A delivery robot presses each drive wheel to the floor with a coil spring that stands on the wheel's swing arm. This part is the spring's lower seat.

- The arm's top face is flat, 48 × 58 mm, with an M4 thread 8 mm deep in its middle.
- The spring is 38 mm outside, of 3.4 mm wire (31.2 mm inside), with closed ends. It is 128 mm long when free.
- It presses with up to 285 N, and the arm rocks by 4.8° either way.
- When the deck above is lifted off for service, the spring must stay upright on the arm by itself.
- Mopped floors splash the area.
- 40 a year.

The spring has to be held as well as carried, so the seat is a flange with a spigot. The spigot is 31.7 mm across, 0.5 mm more than the spring's bore, and its straight part is 4 mm high, a little more than one wire. The end coil springs open over it and grips. Above that it tapers to 28 mm, which lets the coil start by hand.

The flange is 40 mm across, so the whole coil rests on it and it still fits the 48 mm arm. The load spreads over about 370 mm², or 0.8 N/mm². Acetal carries that easily and doesn't rust in mop water. One M4 screw through the middle holds the seat, with its head inside the spring. The piece is turned and drilled from rod, parted off, and faced on the back.

The part in OpenSCAD (millimetres):

```openscad
// Spring seat. The end coil springs over its spigot, so that the spring stays upright on the arm while the deck is off.

$fn = 96;

CLEAR_4 = 4.5;
SPRING_D = 38;
SPRING_WIRE = 3.4;
SEAT_T = 3;
SPRING_BORE = SPRING_D - 2 * SPRING_WIRE;
SPRING_GRIP = 0.5;

SPRING_SEAT = [
    [SPRING_D + 2, 0],
    [SPRING_D + 2, SEAT_T],
    [SPRING_BORE + SPRING_GRIP, SEAT_T],
    [SPRING_BORE + SPRING_GRIP, 7],
    [28, 10]
];

// Revolves the profile of [diameter, z] points about z.
module turned(points) {
    rotate_extrude()
        polygon([for (p = points) [p[0] / 2, p[1]]]);
}

turned(concat(
    [[CLEAR_4, 0]],
    SPRING_SEAT,
    [[CLEAR_4, SPRING_SEAT[len(SPRING_SEAT) - 1][1]]]
));
```
